- Elbow link of a robot arm: holds the elbow drive, the forearm's bearing collar and the roll motor.
- Datum: elbow axis along y; forearm axis at z = 132 toward −x.
- Reducer: back at y = 21.5, flange Ø110 × 24, twelve M4 on Ø102, Ø4 dowel at radius 51; a Ø114 stop ring lies on it. The upper arm's wall starts at y = 66.5; within Ø111 its hub and stop lug reach into the housing, the lug to y = 54.5.
- Elbow motor: 80 square, behind the reducer; an adapter nose of Ø83 reaches through to it. Round cover at y = −73, four M5 on Ø114.
- Collar: spigot Ø96, flange Ø120 at x = −113, six M4 on Ø107.
- Roll motor: 40 square, x = −41 to 55, z = 87.
- Rear cap at x = 89: M4 at (y, z) = (±46, 183), (±52, 90), (±35, 28).
- Cable clip: M4 at (60, −49.5, 105), facing +x.
- Loads: 204 N·m about the elbow, 60 N·m bending at the collar.
- Oil mist. 200 a year.

Two drives cross here at right angles, so the link is a barrel along the elbow axis with a box above it along the forearm. At 200 a year that is a sand casting in A356, split at y = 0 round one core, with 6 mm walls and 1° of draft.

The box is 124 mm wide, which leaves room round the 40 mm motor for the leads. Its front wall is 13 mm thick, so that the collar's bore has length and the M4 threads stay blind.

The reducer sits on a 12 mm ring in a pilot 8 mm deep. The pilot is milled 0.15 mm over the flange, so pilot and dowel both go in. A wall round the seat makes a closed Ø115 pocket for reducer and stop ring, and what enters at the joint's gap can't reach the motor. The barrel ends at y = 65, 1.5 mm short of the arm's wall.

All four open faces carry 2 to 3 mm of stock and are milled in four set-ups.

The model, in build123d:

```python
"""Elbow housing."""

import math
from dataclasses import dataclass
from functools import cache
from build123d import *

PITCH = {3: 0.5, 4: 0.7, 5: 0.8, 6: 1, 8: 1.25, 10: 1.5}  # ISO 261 coarse threads
CLEARANCE = {3: 3.4, 4: 4.5, 5: 5.5, 6: 6.6, 8: 9, 10: 11}  # ISO 273 medium holes


def polar(r, angle):
    return r * math.cos(math.radians(angle)), r * math.sin(math.radians(angle))


def ring(d, count, start=0):
    return [polar(d / 2, start + 360 * k / count) for k in range(count)]


def both(points):
    """Each point, and its mirror image across the second axis."""
    return [(side * u, v) for u, v in points for side in (1, -1)]


def slope(angle):
    return math.tan(math.radians(angle))


def down(z):
    return Plane((0, 0, z), (1, 0, 0), (0, 0, -1))


def far(y, x=0, z=0):
    """A face that looks toward +y. Its axes are z and x, so that angles run as the joints turn."""
    return Plane((x, y, z), (0, 0, 1), (0, 1, 0))


def near(y, x=0, z=0):
    """A face that looks toward -y, with the axes x and z."""
    return Plane((x, y, z), (1, 0, 0), (0, -1, 0))


def rear(x, z=0):
    """A face that looks toward +x, with the axes y and z."""
    return Plane((x, 0, z), (0, 1, 0), (1, 0, 0))


def front(x, z=0):
    """A face that looks toward -x, with the axes y and -z."""
    return Plane((x, 0, z), (0, 1, 0), (-1, 0, 0))


@dataclass(frozen=True)
class Holes:
    """A pattern of equal holes that go in at a plane. kind: drill, ream, tap, seat (a bore that fits), pocket (flat floor), notch (open to one side) or slot (for a dowel)."""
    plane: Plane
    points: list
    d: float
    depth: float
    kind: str = "drill"
    through: bool = False
    under: float = 3  # pitches of drilled hole under a blind thread; less takes a flat-bottom drill

    def places(self, lift=0):
        return [self.plane.location * Pos(u, v, lift) for u, v in self.points]


@dataclass(frozen=True)
class HollowReducer:
    """A sealed hat-type strain-wave unit with a hollow input shaft. z = 0 is the back of its fixed flange, and its output ring points to +z."""
    size: int
    flange: tuple  # diameter, thickness
    output: float
    length: float  # to the output face
    pilot: tuple  # diameter on both ends, height over the output face
    cup: float
    shaft: float
    bore: float
    bolt: int
    circle: float
    out_circle: float
    adapter_circle: float
    grams: tuple  # flexspline, rollers, circular spline, wave generator

    @property
    def holes(self):
        return ring(self.circle, 12)

    @property
    def out_holes(self):
        return ring(self.out_circle, 16, 180 / 16)

    @property
    def dowel_at(self):
        return [polar(self.circle / 2, 7.5)]

    @property
    def out_dowel_at(self):
        return [(self.out_circle / 2, 0)]


CENTRE = [(0, 0)]
ELBOW_OFFSET = 132
ELBOW_RANGE = (-60, 145)
DRAFT = 1  # on each cast wall that lies along the pull
STOCK, WALL, CAST_ROUND = 2, 6, 4  # machining stock, cast wall, inside radius
CLIP_BOSS = 9  # across a clip's boss on a cast wall: slim enough to freeze with that wall
LEAD = 0.5
PILOT_PLAY = 0.15  # added to each reducer's pilot that is too large to bore and is milled, so that pilot and dowel both go in
DOWEL_D, DOWEL_DEEP = 4, 5
DOWEL_TRAVEL = {3: 1, 4: 2, 6: 2}  # A dowel that only clocks a piece lies in a radial slot, H7 wide and, by its size, so much longer, and leaves the centring to the pilot or the first dowel
GAUGE = 8  # Axes 1 to 5 are at zero when a gauge pin of this size lies in the notches on both sides of the joint


def zero_notch(plane, r, angle, long=GAUGE):
    return Holes(plane, [polar(r, angle)], GAUGE, long, "notch")


H25 = HollowReducer(25, (110, 24), 88, 41.5, (60, 4), 62, 38, 29, 4, 102, 77, 74, (680, 50, 600, 310))
SMALL_CLIP = 21


def clip_ear(bore):
    """From the bundle's middle to the screw."""
    return bore / 2 + 8


@dataclass(frozen=True)
class Cap:
    """A round motor cover. z = 0 is its rim."""
    r: float
    high: float
    chamfer: tuple  # radial, axial
    bolt_r: float
    seat: float  # height of the screw heads' seats
    scallop: tuple  # diameter, radius of its place

    @property
    def holes(self):
        return Holes(down(0), ring(2 * self.bolt_r, 4), CLEARANCE[5], self.seat, through=True)


ELBOW_CAP = Cap(63.5, 55, (15, 20), 57, 35, (24, 61))
TOP_R = 62
EDGE_ROUND = 3
TOP_FACE = 63
ELBOW_ZERO = (TOP_R + 2.5, 90)
HEAD_HALF, HEAD_TOP, HEAD_CHAMFER, HEAD_FRONT, HEAD_REAR = 62, 197.5, 19, -113, 89
HEAD_KNEE, HEAD_CHIN, HEAD_LOW, HEAD_LOW_HALF, NOSE_SLOPE = 95, 68, 17, 40, 53
BLOCK_HALF, BLOCK_CHAMFER, BLOCK_FRONT, BLOCK_KNEE, BLOCK_TOP = 56, 11, -83, 28, 90
KNUCKLE_R, KNUCKLE_NEAR, KNUCKLE_FAR, KNUCKLE_BLEND = 65, -73, 65, 5
KNUCKLE_BORE, ELBOW_OPENING, ELBOW_SEAT_T, ELBOW_PILOT_DEEP, HEAD_FRONT_WALL = 117, 88, 12, 8, 13
ELBOW_SEAT = TOP_FACE - H25.length
ELBOW_ANCHOR, ELBOW_STOP_TURN = -sum(ELBOW_RANGE) / 2, 60  # from the top toward the rear, and from the motor's plugs
ELBOW_DRIVE = far(ELBOW_SEAT).location * Rot(0, 0, ELBOW_ANCHOR - ELBOW_STOP_TURN)
ELBOW_POCKET = Holes(far(KNUCKLE_FAR), CENTRE, 115, KNUCKLE_FAR - ELBOW_SEAT - ELBOW_PILOT_DEEP, "pocket")  # closed toward the motor
ELBOW_PILOT = Holes(far(ELBOW_SEAT + ELBOW_PILOT_DEEP), CENTRE, H25.flange[0] + PILOT_PLAY, ELBOW_PILOT_DEEP, "seat")
ELBOW_TAPS = Holes(Plane(ELBOW_DRIVE), H25.holes, H25.bolt, ELBOW_SEAT_T, "tap", True)
ELBOW_PIN = Holes(Plane(ELBOW_DRIVE), H25.dowel_at, DOWEL_D, DOWEL_DEEP + 1, "ream")
ELBOW_NOTCH = zero_notch(far(KNUCKLE_FAR), *ELBOW_ZERO)
ELBOW_CAP_TAPS = Holes(near(KNUCKLE_NEAR), ELBOW_CAP.holes.points, 5, 12, "tap")
TAIL_TAPS = Holes(rear(HEAD_REAR), both([(46, 183), (52, 90), (35, 28)]), 4, 10, "tap")
HEAD_CLIP_AT = (60, -31, 105)
HEAD_CLIP_TAP = Holes(rear(HEAD_CLIP_AT[0], HEAD_CLIP_AT[2]), [(HEAD_CLIP_AT[1] - clip_ear(SMALL_CLIP), 0)], 4, 8, "tap")
COLLAR_R = 60
COLLAR_SPIGOT = 96
COLLAR_SEAT = Holes(front(HEAD_FRONT, ELBOW_OFFSET), CENTRE, COLLAR_SPIGOT, HEAD_FRONT_WALL + 2, "seat", True)
COLLAR_TAPS = Holes(front(HEAD_FRONT, ELBOW_OFFSET), ring(107, 6), 4, 8.5, "tap")
LOW = (Align.CENTER, Align.CENTER, Align.MIN)


def outline(points, plane=Plane.XY):
    """A closed sketch in which each corner with a third number is rounded to that radius."""
    with BuildSketch(plane) as sketch:
        Polygon(*[p[:2] for p in points], align=None)
        for u, v, *radius in points:
            if radius:
                fillet(sketch.vertices().sort_by_distance((u, v, 0))[0], radius[0])
    return sketch.sketch


def mirrored(half):
    """The whole of an outline that is symmetric about its second axis."""
    return [*half, *[(-u, *rest) for u, *rest in reversed(half) if u]]


def spun(points, plane=Plane.XY):
    """The solid that an outline of radius and height sweeps round the plane's normal."""
    with BuildPart() as solid:
        revolve(outline(points, Plane(plane.origin, plane.x_dir, -plane.y_dir)), Axis(plane.origin, plane.z_dir))
    return solid.part


def drafted(sketch, ahead, behind=None):
    """A sketch in the parting plane, drawn out to both sides with draft."""
    with BuildPart() as solid:
        extrude(sketch, ahead, taper=DRAFT)
        extrude(sketch, -(behind or ahead), taper=DRAFT)
    return solid.part


def rod(d, start, end, plane=Plane.XY, at=CENTRE, mode=Mode.ADD):
    """Cylinders along the plane's normal."""
    with Locations(*[plane.location * Pos(u, v, min(start, end)) for u, v in at]):
        Cylinder(d / 2, abs(end - start), align=LOW, mode=mode)


def block(x, y, z, mode=Mode.ADD):
    """A box between two values on each axis."""
    with Locations((sum(x) / 2, sum(y) / 2, sum(z) / 2)):
        Box(*(abs(b - a) for a, b in (x, y, z)), mode=mode)


def dowel_slot(holes):
    """The mouth of a dowel's slot, which points at the plane's origin."""
    (u, v), = holes.points
    with BuildSketch(holes.plane) as slot:
        with Locations((u, v)):
            SlotCenterToCenter(DOWEL_TRAVEL[holes.d], holes.d, rotation=math.degrees(math.atan2(v, u)))
    return slot.sketch


def machine(*patterns):
    """Cuts patterns of holes. Seats get a lead-in, and a blind thread is drilled deeper."""
    for holes in patterns:
        if holes.kind == "slot":
            extrude(dowel_slot(holes), -holes.depth, mode=Mode.SUBTRACT)
            continue
        r, floor = holes.d / 2, -holes.depth
        wall = [(r + LEAD, 0), (r, -LEAD), (r, floor)] if holes.kind == "seat" else [(r, 0), (r, floor)]
        if holes.kind == "tap" and not holes.through:
            core = r - PITCH[holes.d] / 2
            wall += [(core, floor), (core, floor - holes.under * PITCH[holes.d])]
        cutter = spun([(0, 0), *wall, (0, wall[-1][1])])
        with Locations(*holes.places()):
            add(cutter, mode=Mode.SUBTRACT)


def blend(r, z, size, plane=Plane.XY, below=3):
    """The fillet at the foot of a cylinder of radius r that rises from height z."""
    return spun([(0, z - below), (r + size + 0.5, z - below), (r + size + 0.5, z - 0.01), (r - 0.05, z, size), (r - 0.05, z + size + 0.5), (0, z + size + 0.5)], plane)


def barrel(r, near_end, far_end, plane):
    return spun([(0, near_end), (r + near_end * slope(DRAFT), near_end), (r, 0), (r - far_end * slope(DRAFT), far_end), (0, far_end)], plane)


def seat_and_pocket(opening, seat, thick, pilot, pocket, outside, plane):
    """The cast ring that seats a reducer, and the wall that shuts its pocket off, with their machining stock."""
    top, rim = seat + pilot.depth + STOCK, seat + pilot.depth + pocket.depth + 4 * STOCK
    return spun([(opening / 2, seat - thick), (outside, seat - thick, 3), (outside, rim), (pocket.d / 2 - STOCK, rim), (pocket.d / 2 - STOCK, top), (pilot.d / 2 - STOCK, top),
                 (pilot.d / 2 - STOCK, seat + STOCK), (opening / 2, seat + STOCK)], plane)


ROLL_AXIS = rear(0, ELBOW_OFFSET)


def head_section(inset, plane, over=0):
    """The box's section: chamfered above, and narrowing toward the elbow."""
    half = [(HEAD_LOW_HALF - over * (HEAD_HALF - HEAD_LOW_HALF) / (HEAD_KNEE - HEAD_LOW), HEAD_LOW - over), (HEAD_HALF, HEAD_KNEE), (HEAD_HALF, HEAD_TOP - HEAD_CHAMFER), (HEAD_HALF - HEAD_CHAMFER - over, HEAD_TOP + over)]
    with BuildSketch(plane) as section:
        Polygon(*mirrored(half), align=None)
        if inset:
            offset(amount=-inset, kind=Kind.INTERSECTION)
            fillet(section.vertices(), CAST_ROUND + 2)
        else:
            fillet(section.vertices().filter_by(lambda v: abs(v.X) > HEAD_HALF - 1), EDGE_ROUND)
    return section.sketch


def elbow_block(inset, beyond=0):
    """The chamfered block that joins the box to the barrel; its chamfers may run on beyond its sides."""
    r, knee = KNUCKLE_R - 1.5, Vector(BLOCK_FRONT, BLOCK_KNEE)
    touch = polar(r, math.degrees(math.atan2(knee.Y, knee.X) + math.acos(r / knee.length)))
    with BuildSketch(Plane.XZ) as side:
        Polygon((BLOCK_FRONT, BLOCK_TOP), (knee.X, knee.Y), touch, (0, -r + 4), (r, 0), (r, BLOCK_TOP), align=None)
        if inset:
            offset(amount=-inset, kind=Kind.INTERSECTION)
    bevel = BLOCK_CHAMFER - inset / 2
    with BuildPart() as solid:
        add(drafted(side.sketch, BLOCK_HALF - inset - bevel))
        for face in solid.faces().filter_by(Plane.XZ):
            extrude(face, bevel + beyond, taper=45)
    return solid.part


def nose_cone(inset):
    tip = HEAD_FRONT - 2 * STOCK
    r = COLLAR_R - 2 * STOCK * slope(NOSE_SLOPE) - inset / math.cos(math.radians(NOSE_SLOPE))
    return spun([(0, tip), (r, tip), (r + 80 * slope(NOSE_SLOPE), tip + 80), (r + 80 * slope(NOSE_SLOPE), 2 * HEAD_REAR), (0, 2 * HEAD_REAR)], ROLL_AXIS)


@cache
def elbow_skin():
    ahead, behind = HEAD_FRONT - STOCK - 1, HEAD_REAR + STOCK + 1
    with BuildPart() as skin:
        extrude(head_section(0, Plane.YZ, 2), 130, both=True)
        side = [(ahead, HEAD_CHIN), (BLOCK_FRONT + 15, HEAD_CHIN), (0, HEAD_LOW), (behind, HEAD_LOW), (behind, HEAD_TOP), (ahead, HEAD_TOP)]
        add(drafted(outline(side, Plane.XZ), HEAD_HALF + 1), mode=Mode.INTERSECT)
        add(nose_cone(0), mode=Mode.INTERSECT)
        add(elbow_block(0))
        add(barrel(KNUCKLE_R, KNUCKLE_NEAR - STOCK, KNUCKLE_FAR + STOCK, far(0)))
        with BuildPart():
            for side in (far(0), near(0)):
                add(blend(KNUCKLE_R - (BLOCK_HALF + KNUCKLE_BLEND + 1) * slope(DRAFT), BLOCK_HALF, KNUCKLE_BLEND, side))
            add(elbow_block(0, KNUCKLE_BLEND + 1), mode=Mode.INTERSECT)
    return skin.part


@cache
def elbow_room():
    """The cored room, with the elbow drive's seat and the bosses for covers and clip"""
    ahead, behind = HEAD_FRONT + HEAD_FRONT_WALL, HEAD_REAR + 3 * STOCK
    with BuildPart() as room:
        extrude(head_section(WALL, Plane.YZ), 130, both=True)
        side = [(ahead, HEAD_CHIN + WALL + 1, CAST_ROUND), (BLOCK_FRONT + 18, HEAD_CHIN + WALL + 1), (0, 0), (behind, 0), (behind, HEAD_TOP), (ahead, HEAD_TOP)]
        extrude(outline(side, Plane.XZ), HEAD_HALF, both=True, mode=Mode.INTERSECT)
        add(nose_cone(WALL), mode=Mode.INTERSECT)
        add(elbow_block(WALL))
        rod(KNUCKLE_BORE, KNUCKLE_NEAR - 2 * STOCK, KNUCKLE_FAR + 2 * STOCK, far(0))
        rod(COLLAR_SPIGOT - 2 * STOCK, HEAD_FRONT - 3 * STOCK, ahead + 5, ROLL_AXIS)
        add(seat_and_pocket(ELBOW_OPENING, ELBOW_SEAT, ELBOW_SEAT_T, ELBOW_PILOT, ELBOW_POCKET, ELBOW_POCKET.d / 2 + WALL - 1, far(0)), mode=Mode.SUBTRACT)
        rod(12, 3 * STOCK, -20, ELBOW_CAP_TAPS.plane, ELBOW_CAP_TAPS.points, Mode.SUBTRACT)
        rod(13, 4 * STOCK, -17, TAIL_TAPS.plane, TAIL_TAPS.points, Mode.SUBTRACT)
        x, y, z = HEAD_CLIP_TAP.places()[0].position
        block((x - 14, x), (-HEAD_HALF, y + 6), (z - CLIP_BOSS / 2, z + CLIP_BOSS / 2), Mode.SUBTRACT)
    return room.part


with BuildPart() as housing:
    add(elbow_skin())
    add(elbow_room(), mode=Mode.SUBTRACT)
    for face in (front(HEAD_FRONT), rear(HEAD_REAR), far(KNUCKLE_FAR), near(KNUCKLE_NEAR)):
        split(bisect_by=face, keep=Keep.BOTTOM)
    machine(ELBOW_POCKET, ELBOW_PILOT, ELBOW_TAPS, ELBOW_PIN, ELBOW_NOTCH, ELBOW_CAP_TAPS, COLLAR_SEAT, COLLAR_TAPS, TAIL_TAPS, HEAD_CLIP_TAP)

result = housing.part
```
